Dust must not leak past the lid of a robot vacuum's bin while the fan sucks on it. Please design the seal between lid and bin.

- The bin's mouth is 176 × 47 mm with 3 mm corners. Round it runs a flat recess, 0.6 mm deep, that reaches 4.3 mm past the mouth on every side and has 5.3 mm corners.
- The closed lid is flat, and its underside lies 2.0 mm above the recess's floor. Allow some tenths of a millimetre for warp in both pieces.
- Two light snap catches hold the lid shut, and a finger must still close it easily.
- The lid is opened after most runs, and the seal must stay on the bin.

Fine dust, dry air, room temperature. 50,000 a year.

Light catches rule out a firm rubber ring, which would bow the lid between them. Soft foam follows warped faces with little force.

The ring is 3 mm thick and closes to 2 mm, a third of its height. If warp opens the gap by 0.5 mm, it is still squeezed by 0.5 mm.

It is 4 mm wide along the sides and 4.8 mm across the corners, 184 × 55 mm outside with 5 mm corners. That leaves 0.3 mm to the recess's edge, so it drops in without buckling, and its inner edge lies flush with the mouth, where no ledge collects dust. The recess locates it while it is glued to the bin.

A flat ring of one thickness is cut from sheet with a steel-rule die in one stroke. Being one closed piece, it has no joint that could leak. How well the foam recovers after long closure is to be tested.

The part in FreeCAD (millimetres):

```python
"""Lid seal."""

import FreeCAD as App
import Part
from FreeCAD import Vector

PARTITION_Y = 97
MOUTH = (-88, 88, 50, PARTITION_Y)
SEAL_T = 3


def grown(sizes, by):
    x0, x1, y0, y1 = sizes
    return x0 - by, x1 + by, y0 - by, y1 + by


def pad(sizes, r, z0, z1):
    x0, x1, y0, y1 = sizes
    box = Part.makeBox(x1 - x0, y1 - y0, z1 - z0, Vector(x0, y0, z0))
    uprights = [e for e in box.Edges if e.BoundBox.ZLength > (z1 - z0) / 2]
    return box.makeFillet(r, uprights)


seal = pad(grown(MOUTH, 4), 5, 0, SEAL_T).cut(pad(MOUTH, 3, 0, SEAL_T))

result = seal
Part.show(result)
```
